A small quadcopter rests on a table stand, and this part holds up one of its two rear arms. Measure from the table and from the back face of the stand's front frame. The arm is a 12 mm tube that runs level, at 45 degrees in plan. Its underside is 86.5 mm above the table where it crosses a point 86.5 mm behind that face. The frame offers a pocket in the same line, 8.2 mm wide, 8.5 mm deep and from 1.9 to 7.1 mm above the table. The aircraft weighs 1,150 g, and about 4.3 N of it comes down here. Its battery slides past 20 mm to one side of the tube's crossing point. The stand lives indoors or in a vehicle locker. We need 300 a year.

The load is small, so reach and stability decide the shape. An L does it: a foot 7 mm high lies on the table all the way from the frame, and an 8 x 8 mm post rises from its end to 86.5 mm. Its flat top lets the tube lie at any angle. The post carries 4.3 N on 60 mm² at its groove, under 0.1 MPa.

A tenon 8 mm wide, 5 mm high and 8 mm long is glued into the frame's pocket with 0.1 mm a side. A 5 mm bevel fills the inner corner, where a fore-and-aft knock bends the post most. I print it in PETG on its side, so that the layers run round that corner instead of across the post. The 8 mm width leaves 16 mm to the battery. A shallow groove runs up the post's front.

The part in CadQuery (millimetres):

```python
"""Stand leg. The table is z = 0 and the back face of the stand's front frame is y = -59; +y runs backward from it, and x = 0 is the leg's middle."""

import cadquery as cq

LIFT = 84                                   # underside of the aircraft's chassis above the table; ARM_Z is the tube's axis above that
ARM_Z = 8.5
TUBE_D = 12
TRESTLE_FLANK = [(-81, 0), (-59, 0), (-59, 22), (-68, 75), (-73, 88), (-90, 88), (-90, 66), (-81, 60)]
LEG_W = 8
LEG_FOOT = 7
LEG_TENON = 8
LEG = (51.5, 27)

# a post under the rear arm
y, half, back, top = LEG[1], LEG_W / 2, TRESTLE_FLANK[1][0], LIFT + ARM_Z - TUBE_D / 2
flank = [(back, 0), (y + half, 0), (y + half, top), (y - half, top), (y - half, LEG_FOOT + 5), (y - half - 5, LEG_FOOT), (back, LEG_FOOT)]
leg = cq.Workplane("YZ").polyline(flank).close().extrude(half, both=True)

tenon = (
    cq.Workplane("XY", origin=(0, back - LEG_TENON, 2))
    .box(LEG_W, LEG_TENON, LEG_FOOT - 2, centered=(True, False, False))
)

groove = (
    cq.Workplane("XY", origin=(0, y - half, LEG_FOOT + 8))
    .polyline([(2.5, 0), (1, 1.2), (-1, 1.2), (-2.5, 0)])
    .close()
    .extrude(top - LEG_FOOT - 14)
)

result = leg.union(tenon).cut(groove)
```
